A coloured metal trim runs up over a machine's side panel and stands free above it. It needs backing there, or it will flap when it is wiped.

Measure z from the floor, v outward from the body's flat skin, and d leftward from the trim's free right end.

- The trim's back lies on a cylinder of radius 2,400 mm with a level axis at z = 640, where v = 135.
- The trim's lower edge follows z = 539 - 0.606d.
- The panel's top wall lies at z = 439 + 0.05d where v = 55, and falls outward at 26°. Its outer edge is rounded to a radius of 8 mm.
- Support the trim between d = 60 and 140, from the panel's top.
- A cleaning hand pushes with 50 N.
- The piece is partly in view, indoors.
- 150 a year are needed for this side.

Two surfaces have to be met at once: a sloping panel top and the hollow back of a curved trim. Neither is square to the other. Printing in PA12 gives both faces directly, and 150 a year would not repay a mould.

The stay is a solid block with its top at z = 520. It is 39 mm wide there and about 55 mm at its foot, so it stands broad on the panel. Its back is flat at v = 97, which leaves a depth of roughly 26 to 35 mm behind the trim.

The front follows the trim's cylinder with 0.05 mm to spare, and the foot follows the panel's top wall with 0.1 mm. Over the panel's rounded edge the front 5.5 mm of the foot stand clear, by up to 2.2 mm. A print is true to only about 0.3 mm, so the small gaps can't be relied on to leave room for adhesive. Bed both faces in a gap-filling one, slide the stay on the panel's slope until its front just meets the trim's back, and fill the wedge over the rounded edge too. Glued so, it needs no screw that would show in the trim.

The part in CadQuery (millimetres):

```python
"""Near trim stay.

It is drawn in the machine's place: x = 1999 - d, y = -1074.6 - v, and z is from the floor.
x runs along the machine's bed, and the operator stands at -y.
"""

from math import cos, radians, sin
import cadquery as cq

FAR = (0, 1, 0)
SKIN_T = 1.9
WALL_T = 12.7
WALL_Y = 960
FRAME_Y = WALL_Y + WALL_T
SILL, SILL_X = (100, 80, 4), (-2000, 1740)
SKIN_Y = FRAME_Y + SILL[0]
CHAMBER_X = (-740, 2140)
SKIN_OUT = SKIN_Y + SKIN_T
CROWN_R = 2400
CROWN_Z = 640
PANELS = {  # rim's stand-off, crown's height, rim, draft of each edge
    "right": (55, 135, [(-88, 114), (1790, 96), (2140, 432), (415, 522)], (15, 10, 26, 58)),
}
TRIM_STAY, TRIM_STAY_Y = [(1869, 380), (1930, 380), (1908, 520), (1869, 520)], 1172


def wall_plane(a, b, draft, foot, inset):
    """The plane of a cover's wall that rises from the rim a to b, (x, z) at y = foot, toward the operator; its normal points inward."""
    along = cq.Vector(b[0] - a[0], 0, b[1] - a[1]).normalized()
    inward = cq.Vector(-along.z, 0, along.x) * cos(radians(draft)) + cq.Vector(*FAR) * sin(radians(draft))
    return cq.Plane(cq.Vector(a[0], foot, a[1]) + inward * inset, along, inward)


def crown(name, inset):
    """The round face of a styling panel, as a solid along the bed."""
    return (
        cq.Workplane("YZ", origin=(SILL_X[0] - 100, 0, 0))
        .center(CROWN_R - SKIN_OUT - PANELS[name][1], CROWN_Z)
        .circle(CROWN_R - inset)
        .extrude(CHAMBER_X[1] - SILL_X[0] + 300)
    )


rise, _, rim, drafts = PANELS["right"]
inside = (
    cq.Workplane(wall_plane(rim[2], rim[3], drafts[2], -SKIN_OUT - rise, -0.1))
    .rect(1000, 1000)
    .extrude(500)
)
stay = (
    cq.Workplane("XZ", origin=(0, -TRIM_STAY_Y, 0))
    .polyline(TRIM_STAY)
    .close()
    .extrude(60)
    .intersect(crown("right", 0.05))
    .cut(inside)
)

result = stay
```
